This is the emergency stop of a robotic mower, slapped by hand from above, outdoors. It also latches a sliding keypad cover. 15,000 a year.

Millimetres; X forward, Y left, Z up from the ground under the rear axle.

- Side rails, inner faces Y ±95, carry 4.4 pins at X 132, Z 250.5 (pivot) and X 46, Z 252 (upper stop).
- Two springs, 7.4 across, push up at 78/±50 and are 20 long at Z 252.
- The switch plunger's top is at 66/0, Z 251. It switches after 1.5 and bottoms after 4.
- Posts at 66/±13, top Z 247.6, must end the stroke. They stand on one bridge with both switches. A hard slap bends it until the button has turned another 1.2 degrees; then bosses on the rails, at X 50 and 94, Y ±87.5 to ±95, take the button's lower edge.
- The shut cover's lugs hang to Z 255 at X 28 to 30, Y ±62 to ±88. The cover is sprung rearward; pressing must free it, and closing must relatch it.
- A second plunger passes rearward at Y -70, Z 257. Its stem is 6 across and its head 8.
- A hatch surrounds the face in front and at the sides; its opening is 189 wide at Z 250.

People will hit this anywhere, so the whole face has to work. With the pivot well ahead of the face, even the front edge moves down. At 3.2 degrees the middle drops 3.7 mm. A foot starts 0.3 mm above the plunger, so the switch gets 3.4 mm: past its 1.5, short of its 4. The same foot lands on the posts. In a hard slap the switch sinks with them, so its stroke hardly grows.

Two hooks at Y ±85.5 stand 3 mm up behind the cover's lugs. Pressing lowers them almost 6 mm, which frees the cover. Their backs slope at about 21 degrees, so the returning cover pushes the button down and latches itself.

Slots over the rear pins hold the button down against its springs, and are long enough for the extra 1.2 degrees. The rear wall is notched for the second plunger, up to Z 269.5. At the full 4.4 degrees the notch's top comes down to Z 262.0, about 1 mm above the plunger's head. A notch 3 mm lower would come down to Z 259.0, and the plunger's stem reaches Z 260, so a hard slap would drive the button up to 1 mm into it.

It is moulded in ASA with 2.5 mm walls, because the colour has to last in the sun. That colour is red, moulded in: ISO 13850 wants an emergency stop red, and orange would miss that. The button is 187 mm wide at its lower edge.

CAD program (build123d, mm):

```python
"""Stop button, moulded in red ASA."""

import math
from build123d import *

def pairs(*spots):
    """Places (x, y) on the left, and the same on the right."""
    return [(x, s * y) for x, y in spots for s in ((1, -1) if y else (1,))]


STOP_REAR, STOP_CORNER, STOP_FRONT, STOP_HALF = 34, 84, 102, 93.5
STOP_TOP, STOP_CROWN, STOP_BOTTOM = 290.5, 216, 246
STOP_PIVOT, STOP_PIN, STOP_SWING = (132, 250.5), (46, 252), 3.2  # the pivot lies well ahead, so that the whole face presses
STOP_SPRING = (78, 50)
SPRING_L = 20
HOOK, HOOK_RAMP, HOOK_Y = (27.2, 258), (11, 252.2), 85.5  # the button's two hooks, which hold the cover shut: top corner, foot of the ramp
BRIDGE_Z = 232
STOP_SWITCH, COVER_SWITCH, SWITCH_H, SWITCH_GAP = (66, 0), (46, -70, 257), 19, 0.3  # their panel faces
GUARD_Y, STOP_GIVE = 13, 1.2  # posts take the button's foot before the switch bottoms; when a slap bends the bridge by so many degrees, the rails take the rest
PIVOT_D = 4.4
OUTWARD = Rot(-90, 0, 0)


def tan(degrees):
    return math.tan(math.radians(degrees))


def slab(profile, y0=-400, y1=400):
    """A side profile (x, z), run across from y0 to y1."""
    return Solid.extrude(Face(Wire.make_polygon([(x, y0, z) for x, z in profile])), (0, y1 - y0, 0))


def block(x0, x1, y0, y1, z0, z1):
    return Solid.make_box(x1 - x0, y1 - y0, z1 - z0, Plane((x0, y0, z0)))


def flip(shape):
    return shape.mirror(Plane.XZ)


def rod(x, y, z0, z1, d):
    return Solid.make_cylinder(d / 2, abs(z1 - z0), Plane((x, y, min(z0, z1))))


def ring(corners, z=0, inset=0, radius=0):
    """A polygon (anticlockwise) with round corners, moved inward by inset."""
    points, arcs = [Vector(x, y, z) for x, y in corners], []
    for a, b, c in zip(points[-1:] + points, points, points[1:] + points[:1]):
        u, v = (b - a).normalized(), (c - b).normalized()
        left, next_left, turn = Vector(-u.Y, u.X), Vector(-v.Y, v.X), math.copysign(1, u.cross(v).Z)
        mitre = (left + next_left) / (1 + u.dot(v))
        r = turn * radius - inset if radius else 0
        centre = b + mitre * (inset + r)
        arcs.append((centre - left * r, centre - mitre.normalized() * r, centre - next_left * r))
    edges = []
    for arc, following in zip(arcs, arcs[1:] + arcs[:1]):
        edges += [Edge.make_three_point_arc(*arc)] if radius else []
        edges.append(Edge.make_line(arc[2], following[0]))
    return Wire(edges)


def prism(corners, root, tip, draft=0.6, inset=0, radius=0):
    """A polygon raised from root to tip, narrowing by the draft."""
    return Solid.make_loft([ring(corners, root, inset, radius), ring(corners, tip, inset + abs(tip - root) * tan(draft), radius)], True)


def rect(x0, x1, y0, y1=None):
    y0, y1 = (-y0, y0) if y1 is None else (y0, y1)
    return [(x0, y0), (x1, y0), (x1, y1), (x0, y1)]


def rib(a, b, root, tip, thickness=1.8, draft=0.55):
    """A rib from a to b in plan, of that thickness at its root."""
    side = Vector(a[1] - b[1], b[0] - a[0]).normalized() * thickness / 2
    return prism([(p.X, p.Y) for p in (Vector(a) - side, Vector(b) - side, Vector(b) + side, Vector(a) + side)], root, tip, draft)


def stop_plan(z, inset):
    """The stop button's outline: straight behind and at the sides, bowed in front."""
    y, rear = STOP_HALF - inset, STOP_REAR + inset
    front = Edge.make_three_point_arc((STOP_CORNER - inset, -y, z), (STOP_FRONT - inset, 0, z), (STOP_CORNER - inset, y, z))
    return Wire([front, *Wire.make_polygon([front @ 1, (rear, y, z), (rear, -y, z), front @ 0], False).edges()])


def stop_body(inset):
    crown = Pos(STOP_REAR, 0, STOP_TOP) * Rot(0, 94, 0) * rod(STOP_CROWN, 0, -40, 100, 2 * (STOP_CROWN - inset))
    low, high = STOP_BOTTOM - bool(inset), 295
    walls = Solid.make_loft([stop_plan(z, inset + (z - STOP_BOTTOM) * tan(1)) for z in (low, high)], True)
    brow = Solid.make_loft([Wire.make_circle(r - inset, Plane((STOP_FRONT - 246, 0, z))) for r, z in ((254, 244), (238, 296))], True)
    return walls & crown & brow


def stop_holes():
    """Pivot hole and travel slot of the left wall."""
    x, z = STOP_PIN
    travel = (STOP_PIVOT[0] - x) * tan(STOP_SWING + STOP_GIVE)
    return [Pos(STOP_PIVOT[0], 0, STOP_PIVOT[1]) * OUTWARD * rod(0, 0, STOP_HALF - 3.5, 200, PIVOT_D + 0.4), block(x - 3, x + 3, STOP_HALF - 3.5, 200, z - PIVOT_D / 2, z + PIVOT_D / 2 + travel)]


def plunger_notch():
    """Where the cover switch's plunger passes the button's rear wall."""
    _, y, z = COVER_SWITCH
    return prism(rect(STOP_REAR - 2, STOP_REAR + 5, y - 5.5, y + 5.5), STOP_BOTTOM - 1, z + 12.5, 1)  # clears the plunger's head even in a hard slap


(x, y), (px, pz), (hook_x, hook_z) = STOP_SWITCH, STOP_PIVOT, HOOK
with BuildPart() as button:
    add(stop_body(0))
    fillet([e for e in button.edges() if e.center().Z > STOP_BOTTOM + 16 and e.length > 30], 1.5)
    foot = [rib((x - u, y - v), (x + u, y + v), 292, BRIDGE_Z + SWITCH_H + SWITCH_GAP, 2.2) for u, v in ((6, 0), (0, GUARD_Y + 4))]
    seats = [rib((x - u, y - v), (x + u, y + v), 288, z, 1.9) for x, y in pairs(STOP_SPRING) for r, z in ((4.4, BRIDGE_Z + SPRING_L), (2.9, STOP_BOTTOM + 1)) for u, v in ((r, 0), (0, r))]
    add(stop_body(2.5).cut(*foot, *seats), mode=Mode.SUBTRACT)
    # arms that reach under the hatch to the pivot, and hooks that reach behind the cover's lugs
    arm = rib((STOP_CORNER - 6, STOP_HALF - 1.35), (px + 5.5, STOP_HALF - 1.35), STOP_BOTTOM, 260, 2.6, 1) & slab([(70, 240), (px + 6, 240), (px + 6, pz + 2), (px + 3, pz + 4.7), (STOP_CORNER, 259), (70, 259)])
    hook = rib((HOOK_RAMP[0], HOOK_Y), (STOP_REAR + 2, HOOK_Y), STOP_BOTTOM, hook_z + 1, 3) & slab([(0, 240), (40, 240), (40, hook_z - 5), (hook_x + 0.1, hook_z - 5), HOOK, (hook_x - 1.2, hook_z), HOOK_RAMP, (0, HOOK_RAMP[1])])
    add([arm, flip(arm), hook, flip(hook)])
    add([plunger_notch(), *stop_holes(), *map(flip, stop_holes())], mode=Mode.SUBTRACT)

result = button.part
```
